- Joins a strain-wave reducer's output to a robot's forearm tube and lets cables through.
- Datum: the reducer's output face, forward positive.
- Reducer: 40 mm recess, 3.5 mm deep; eight M5 threads on 60 mm.
- Support bearing 90 × 115 × 13 mm at 16 to 29 mm; its inner ring must float.
- Lip seal for a 100 mm shaft at 30 to 38 mm; the housing ends at 38 mm.
- Forearm tube: rear face at 53 mm, 84 mm recess 6 mm deep, six M6 × 30 screws on 108 mm through 17 mm, one 6 mm dowel 54 mm off the axis.
- Cable tube: 25 mm, with an O-ring and three M3 screws on 38 mm.
- A fixed stop tip, 6 mm thick, reaches to 41 mm from the axis, at 8 mm.
- Turns 170° either way from zero. At zero the dowel stands opposite the stop tip, and a 4 mm notch in the housing's front face, on the tip's side, lines up with one in the shaft.
- 250 N m bending, 98 N m torque.
- 150 a year.

Everything here shares one axis, so the shaft is turned from C45, with the rear spigot, the bearing seat and the seal land in one chucking. The cup and the front spigot face the other way and take a second, trued on the bearing seat.

It is a cup. A 20 mm thick web bolts to the reducer and is centred by a 3 mm spigot. Ahead of the web the inside opens to 74 mm, so a driver reaches the eight screws. Under the bearing the wall is 8 mm, and 250 N m makes only about 6 MPa there. The bearing seat is 0.01 mm under size, with a 0.5 mm gap before the next shoulder, so the ring can float.

The seal runs on a 100 mm land. A 128 mm flange, 13.5 mm thick, is tapped through for the tube's screws, which reach 13 mm into it. A 4 mm spigot and the dowel locate the tube.

At the stop the shaft is 80 mm across and passes the tip by 1 mm. A reamed 5 mm hole on the dowel's side holds a pin that stands 4.5 mm out and meets the tip. They touch with their middles 5.5 mm apart, about 7.5° at that radius, so the shaft turns some 172° either way before the pin stops it.

The part in FreeCAD (millimetres):

```python
"""J4 hollow shaft, on the robot's fourth axis. z points forward; the brief's datum, the reducer's output face, lies at z = 102."""

import math
import FreeCAD as App
import Part
from FreeCAD import Vector

FIT, TUBE_FIT = 0.03, 0.1  # comes off the spigot in the reducer; off the wide spigot in the forearm tube
PRESS = 0.02
SLIDE = 0.01
FLOAT = 0.5
LEAD = 0.5  # lead-in chamfer
PITCH = {3: 0.5, 6: 1}
TAP_DRILL = {3: 2.5, 6: 5}
CLEAR = {5: 5.5}
DRILL_POINT = 140


def polar(radius, angle):
    return radius * math.cos(math.radians(angle)), radius * math.sin(math.radians(angle))


def circle(count, pcd, first=0):
    return [polar(pcd / 2, first + 360 * k / count) for k in range(count)]


def zero_notch(z, radius, depth=6):
    """Half of an axis's zero mark, from this radius outward along +y: at zero, a key of 4 mm drops into both halves."""
    bottom = z - depth
    sides = Part.makePolygon([Vector(2, radius + 2, bottom), Vector(2, radius + 18, bottom),
                              Vector(-2, radius + 18, bottom), Vector(-2, radius + 2, bottom)])
    end = Part.Arc(Vector(-2, radius + 2, bottom), Vector(0, radius, bottom), Vector(2, radius + 2, bottom))
    return Part.Face(Part.Wire(sides.Edges + [end.toShape()])).extrude(Vector(0, 0, depth + 2))


J4_OUTPUT_H = 34
J4_OUTPUT_POINTS = circle(8, 60, 22.5)
B6818_BORE, B6818_WIDTH = 90, 13
BARREL_FRONT = 140
J4_SEAT_X, J4_BEARING_X, J4_STOP_X = 68, 118, 110
TUBE_REAR = 155
TUBE_POINTS = circle(6, 108)
FORE_DOWEL = 6
TUBE_DOWEL_AT = [(0, -54)]
J4_OUTPUT_X, J4_WEB_X, J4_DOG, J4_TUBE_POINTS = J4_SEAT_X + J4_OUTPUT_H, 122, 5, circle(3, 38)

# steps along z: (diameter, to)
J4_SHAFT_START = J4_OUTPUT_X - 3
J4_SHAFT_OUTSIDE = [(40 - FIT, J4_OUTPUT_X), (80, J4_BEARING_X - 1), (B6818_BORE - SLIDE, J4_BEARING_X + B6818_WIDTH + FLOAT),
                    (96, BARREL_FRONT - 7.5), (100, BARREL_FRONT + 1.5), (128, TUBE_REAR), (84 - TUBE_FIT, TUBE_REAR + 4)]
J4_SHAFT_INSIDE = [(25, J4_WEB_X), (74, TUBE_REAR + 4)]


def spun(points):
    """The solid of revolution through (diameter, z) points."""
    corners = [Vector(d / 2, 0, z) for d, z in points]
    half = Part.Face(Part.makePolygon(corners + corners[:1]))
    return half.revolve(Vector(0, 0, 0), Vector(0, 0, 1), 360)


def stepped(start, steps, lead, sign):
    """(diameter, z) points along steps, with a lead-in on each outside corner. sign: 1 for a shaft, -1 for a bore."""
    points = []
    for k, (d, end) in enumerate(steps):
        ends = []
        for z, way, other in ((start, 1, k - 1), (end, -1, k + 1)):
            rise = sign * (d - steps[other][0]) if 0 <= other < len(steps) else math.inf
            size = min(lead, rise / 4)
            ends.append([(d - sign * 2 * size, z), (d, z + way * size)][::way] if rise > 0.5 else [(d, z)])
        points += ends[0] + ends[1]
        start = end
    return points


def drilled_depth(d, depth, kind):
    """How deep the drill's full diameter goes."""
    return depth + {"drill": 0, "tap": 2.5 * PITCH.get(d, 0), "ream": 1}[kind]


def drill_size(d, kind):
    return {"drill": d, "tap": TAP_DRILL.get(d), "ream": round(d - 0.2, 1)}[kind]


def hole(d, depth, kind="drill"):
    """The room that a hole takes out, down from the origin. kind: drill, tap or ream."""
    drill, full = drill_size(d, kind), drilled_depth(d, depth, kind)
    points = [(0, 1), (d, 1)]
    if kind != "drill":
        points += [(d, -depth), (drill, -depth)]
    return spun(points + [(drill, -full), (0, -full - drill / 2 / math.tan(math.radians(DRILL_POINT / 2)))])


def holes(z, points, d, depth, kind="drill"):
    cutter = hole(d, depth, kind)
    return [cutter.translated(Vector(x, y, z)) for x, y in points]


outside = stepped(J4_SHAFT_START, J4_SHAFT_OUTSIDE, LEAD, 1)
inside = stepped(J4_SHAFT_START, J4_SHAFT_INSIDE, LEAD, -1)
part = spun(outside + inside[::-1])

# front
cuts = holes(TUBE_REAR, TUBE_POINTS, 6, 15.5, "tap")
cuts += holes(J4_WEB_X, J4_OUTPUT_POINTS, CLEAR[5], 21)
cuts += holes(J4_WEB_X, J4_TUBE_POINTS, 3, 7, "tap")
cuts.append(Part.makeCylinder(30.4 / 2, 1.5 + 1, Vector(0, 0, J4_WEB_X - 1.5)))
cuts += holes(TUBE_REAR, TUBE_DOWEL_AT, FORE_DOWEL - PRESS, 9, "ream")
cuts.append(zero_notch(TUBE_REAR, 60, 14))

# dog
dog = hole(J4_DOG - PRESS, 9.5, "ream")
dog.Placement = App.Placement(Vector(0, -40, J4_STOP_X), App.Rotation(Vector(1, 0, 0), 90))
cuts.append(dog)

for cutter in cuts:
    part = part.cut(cutter)

result = part
Part.show(result)
```
